- A fixed shaft on which a gearbox's slip clutch turns; it also keeps the clutch's spring compressed.
- Datum: the clutch pinion's front thrust face, with distances rearward.
- Pinion and wheel have 6.2 mm bores and go on from the rear, followed by washers and spring. The stack ends at 57.7 mm and pushes apart with up to 88 N.
- Behind the stack goes a DIN 6799 clip, size 5, 0.7 mm thick.
- Rear seat in the plastic case: a 5.66 mm blind hole from 60.5 to 69.5 mm, where the shaft must hold fast.
- Front seat: a 6.1 mm blind hole that starts 2.3 mm ahead of the datum and ends 8 mm ahead.
- Side loads from the teeth: 144 N at 7 mm and 45 N at 20.5 mm, both roughly the same way.
- Greased, 50,000 a year.

The spring's force should stay out of the plastic case, so the shaft closes the stack itself: an 11 mm collar in front, 1.8 mm thick, and a groove for the clip behind. The groove is 5 mm across and 0.75 mm wide.

The side loads act between seats 62.8 mm apart, 9.3 and 22.8 mm from the front one. The rear seat takes (144 × 9.3 + 45 × 22.8) / 62.8 = 38 N, which bends the shaft with 38 × 40 = 1,520 N mm, or 72 MPa at 6 mm. Soft C10C carries that.

Cold heading suits a round part with one collar at this volume, and wastes little wire. The foot is necked to 5.7 mm. A knurl rolled there stands 0.1 mm proud and bites into the rear seat, yet both gears still pass over it. The front tip stays plain, so the case's cover slides on. Overall length is 77 mm, which leaves 0.5 mm at the front seat's floor.

The model, in CadQuery:

```python
"""Clutch shaft, on Z with its front end up. The datum, the clutch pinion's front thrust face, lies at Z = 44."""

import cadquery as cq

END_FLOAT = 0.25
CLUTCH_PINION_TOP = 44
KNURL_L = 7  # straight, rolled on the shaft's foot and not modelled; its crests stand 0.1 proud and bite into the seat
WALL = 2.5
COLLAR_TOP = 54.5
SHAFT_D, SHAFT_COLLAR_D, SHAFT_COLLAR_T = 6, 11, 1.8
SHAFT_NECK_D = 5.7  # wheel and pinion pass over its knurl
SHAFT_FOOT, SHAFT_TOP = -25.5, COLLAR_TOP - WALL - 2 * END_FLOAT
SHAFT_SEAT = SHAFT_FOOT + KNURL_L + 2
CLUTCH_HUB_END = 8
WASHER_T = 1.6
CLIP_GROOVE_D = 5
CLIP_T = 0.7
SPRING_FITTED = 18.5
SPRING_FOOT = CLUTCH_HUB_END - WASHER_T - SPRING_FITTED
CLIP_FOOT = SPRING_FOOT - WASHER_T - CLIP_T


def turned(*profile):
    """A body of revolution about Z from (radius, z) corners."""
    return cq.Workplane("XZ").polyline(profile).close().revolve(360, (0, 0), (0, 1))


def shaft_profile():
    r, collar, z, t = SHAFT_D / 2, SHAFT_COLLAR_D / 2, CLUTCH_PINION_TOP, SHAFT_COLLAR_T
    neck = SHAFT_NECK_D / 2
    return [(0, SHAFT_FOOT), (neck - 0.5, SHAFT_FOOT), (neck, SHAFT_FOOT + 0.5), (neck, SHAFT_SEAT + 0.4), (r, SHAFT_SEAT + 0.8),
            (r, z - 0.2), (r + 0.2, z), (collar - 0.3, z), (collar, z + 0.3), (collar, z + t - 0.3),
            (collar - 0.3, z + t), (r + 0.2, z + t), (r, z + t + 0.2), (r, SHAFT_TOP - 0.5), (r - 0.5, SHAFT_TOP), (0, SHAFT_TOP)]


clip_groove = (
    cq.Workplane("XY")
    .workplane(offset=CLIP_FOOT)
    .circle(SHAFT_D)
    .circle(CLIP_GROOVE_D / 2)
    .extrude(CLIP_T + 0.05)
)

shaft = turned(*shaft_profile()).cut(clip_groove)

result = shaft
```
